- Frames a touch monitor on the sloping rear shoulder of a mist-spraying robot, and keeps liquid from running into the body behind it.
- Datum: the centre of the monitor's four mounting holes; x across, y up the slope.
- Monitor: 244 x 164 x 19 mm, 0.72 kg, IP65. M4 threads on a 75 mm square. Its plug stands 6 mm out of the back at y = 38.
- Shoulder: a flat at 45°, about 140 mm high, from y = −78 to 64, shorter toward the sides. It has 4.5 mm holes on the same square and a 22 mm hole at y = 38. Screws come from inside the body.
- Sponge gaskets 2 mm thick lie on both sides of the housing's floor and must be squeezed by about a third.
- Load: a finger or hand pressing with 50 N at the screen's edge.
- White, in full view; 500 a year.

Two gaskets must be squeezed by a set amount, and that calls for stops of exact height on both faces of one thin floor. Injection moulding in ABS gives them directly; a formed sheet would not.

Four feet below and four seats above, each 1.3 mm high, surround the screw holes. The 2 mm sponge closes to 1.3 mm and no further, as long as the seats don't yield, and the load passes through solid plastic. A 50 N press at the edge puts roughly 53 N on a seat and the foot under it, or 1.7 MPa on the seat's 31 mm². The screws load the seats far more: at 1 N·m an M4 screw pulls with about 1250 N, or 40 MPa, and ABS yields at about that. So tighten them to only 0.3 N·m above the torque that turns them in: about 375 N, or 12 MPa.

The tray is 252 x 172 x 23 mm with 2.5 mm walls and 1.5° draft. The monitor has about 1 mm of play at the floor and lies 0.2 mm below the rim.

Water that gets past the screen collects in the lowest corners of the slope. Two 4 mm holes there, at x = ±112, y = −79.5, lie beyond the shoulder's flat, so they drain outside the body. A 22 mm hole passes the plug.

The model, in FreeCAD:

```python
"""Monitor housing."""

import math

import FreeCAD as App
import Part
from FreeCAD import Vector

MOULD_WALL = 2.5
CLEAR = {3: 3.4, 4: 4.5, 5: 5.5, 6: 6.6}  # ISO 273 medium


def mirrored(*points):
    """Each point and its twin across x = 0."""
    return [(side * x, y) for x, y in points for side in (-1, 1)]


def corners(x, y, about=(0, 0)):
    return [(about[0] + a, about[1] + b) for a, b in mirrored((x, -y), (x, y))]


FOOT_D, FOOT_H, SEAT_D = 14, 1.3, 9
HOUSING = (252, 172, 23)
WEEPS = mirrored((112, -79.5))
WEEP_D = 4
VESA, MONITOR_LEAD, MONITOR_WAY = corners(37.5, 37.5), (0, 38), 22
TAPER = 1.5


def rounded_rectangle(length, width, radius, z):
    """Wire of a rounded rectangle centred on the z axis."""
    x, y = length / 2, width / 2
    a, b = x - radius, y - radius
    up = Vector(0, 0, 1)
    return Part.Wire([
        Part.makeLine(Vector(-a, -y, z), Vector(a, -y, z)),
        Part.makeCircle(radius, Vector(a, -b, z), up, 270, 360),
        Part.makeLine(Vector(x, -b, z), Vector(x, b, z)),
        Part.makeCircle(radius, Vector(a, b, z), up, 0, 90),
        Part.makeLine(Vector(a, y, z), Vector(-a, y, z)),
        Part.makeCircle(radius, Vector(-a, b, z), up, 90, 180),
        Part.makeLine(Vector(-x, b, z), Vector(-x, -b, z)),
        Part.makeCircle(radius, Vector(-a, -b, z), up, 180, 270),
    ])


def housing_body(inset=0):
    draft = (HOUSING[2] - inset) * math.tan(math.radians(TAPER))
    sections = [
        rounded_rectangle(HOUSING[0] - 2 * i, HOUSING[1] - 2 * i, 8 - i, z)
        for i, z in ((inset + draft, inset), (inset, HOUSING[2]))
    ]
    solid = Part.makeLoft(sections, True, True)
    floor_edges = [e for e in solid.Edges if abs(e.CenterOfMass.z - inset) < 0.001]
    solid = solid.makeFillet(3.5 - inset, floor_edges)
    if inset:
        return solid.cut([
            Part.makeCone(SEAT_D / 2, SEAT_D / 2 - FOOT_H / 2, FOOT_H, Vector(x, y, inset))
            for x, y in VESA
        ])
    return solid.multiFuse([
        Part.makeCone(FOOT_D / 2 - FOOT_H, FOOT_D / 2, FOOT_H, Vector(x, y, -FOOT_H))
        for x, y in VESA
    ])


def housing_holes():
    pins = [
        Part.makeCylinder(CLEAR[4] / 2, 2 * FOOT_H + MOULD_WALL, Vector(x, y, -FOOT_H))
        for x, y in VESA  # VESA 75
    ]
    pins += [Part.makeCylinder(WEEP_D / 2, MOULD_WALL, Vector(x, y, 0)) for x, y in WEEPS]
    pins.append(Part.makeCylinder(MONITOR_WAY / 2, MOULD_WALL, Vector(*MONITOR_LEAD, 0)))
    return pins


housing = housing_body()
housing = housing.cut(housing_body(MOULD_WALL))
housing = housing.cut(housing_holes())

result = housing.removeSplitter()
Part.show(result)
```
